After levelling, every foot of the rig has to be locked by gloved fingers so that passing trains don't shake it loose. The part runs on the foot's M10 x 1 stainless stud and jams against the underside of the frame.

Taking that underside as datum: the foot's own disc, 40 mm across, lies 12 mm below at mid setting, and the frame must be able to come down by 5 mm from there. On two of the four feet a threaded sleeve, 13 mm across, sticks out 1.7 mm below the datum around the stud. The frame's face there is about 27 mm wide. One part should serve all four feet.

The frame comes within 21 mm of the stud's axis at the side. Tightening is about 1 N m. Rain and grit. Twenty a year.

With the frame down there are 7 mm between it and the foot's disc, so I make the part 7 mm thick. At that end of the levelling it has no play left: it lies on the foot's disc and still jams against the frame. It is turned from stainless 303, which takes the rain.

A recess in the top, 14 mm across and 2 mm deep, swallows the sleeve. The disc then bears on the frame around it, and the same piece fits the feet without a sleeve. Five millimetres of M10 x 1 remain, which is five turns. At 1 N m the disc jams with 1/(0.2 x 0.010) = 500 N, a light load for that thread. Stainless on stainless tends to seize, so the thread is greased.

The diameter is 40 mm, as large as the 21 mm beside the axis allows with 1 mm to spare, to give gloved fingers leverage. The rim has a diamond knurl and 0.8 mm chamfers.

The part in CadQuery (millimetres):

```python
"""Lock disc. It stands on z = 0; its recessed top, at z = 7, bears on the frame's underside."""

import cadquery as cq

FOOT_D, FOOT_CHAMFER = 40, 0.8
KNURL_COUNT, KNURL_DEEP, KNURL_W, KNURL_LEAN = 60, 0.15, 1.6, 30  # diamond knurl on the discs' rims; its grooves are drawn flatter than they are pressed
LOCK_T = 7
STUD_D = 10
LOCK_RECESS = (14, 2)  # takes the end of the threaded sleeve under the frame


def section(*points, plane="XZ"):
    """A closed outline of straight lines; on XZ it is half of a turned piece, as radius and height."""
    return cq.Workplane(plane).polyline(points).close()


def ring_section(bore, outside, length, outer=0.3, inner=0.3):
    """Half of a ring that stands on z = 0, with its four edges chamfered."""
    a, b = bore / 2, outside / 2
    return section((a + inner, 0), (b - outer, 0), (b, outer), (b, length - outer), (b - outer, length),
                   (a + inner, length), (a, length - inner), (a, inner))


def knurled_disc(bore, thickness):
    r, flank = FOOT_D / 2, KNURL_W / 2
    groove = section((r - KNURL_DEEP, 0), (r, flank), (r + 1, 0), (r, -flank), plane="XY").extrude(thickness, both=True)
    disc = ring_section(bore, FOOT_D, thickness, FOOT_CHAMFER).revolve(360, (0, 0), (0, 1))
    for lean in (-KNURL_LEAN, KNURL_LEAN):
        leaning = groove.rotate((0, 0, 0), (1, 0, 0), lean).translate((0, 0, thickness / 2)).val()
        grooves = cq.Workplane("XY").polarArray(0, 0, 360, KNURL_COUNT).eachpoint(lambda loc: leaning.moved(loc))
        disc = disc.cut(grooves)
    return disc


# tapped M10 x 1 and greased
disc = knurled_disc(STUD_D, LOCK_T)
recess = cq.Workplane("XY", origin=(0, 0, LOCK_T)).circle(LOCK_RECESS[0] / 2).extrude(-LOCK_RECESS[1])

result = disc.cut(recess)
```
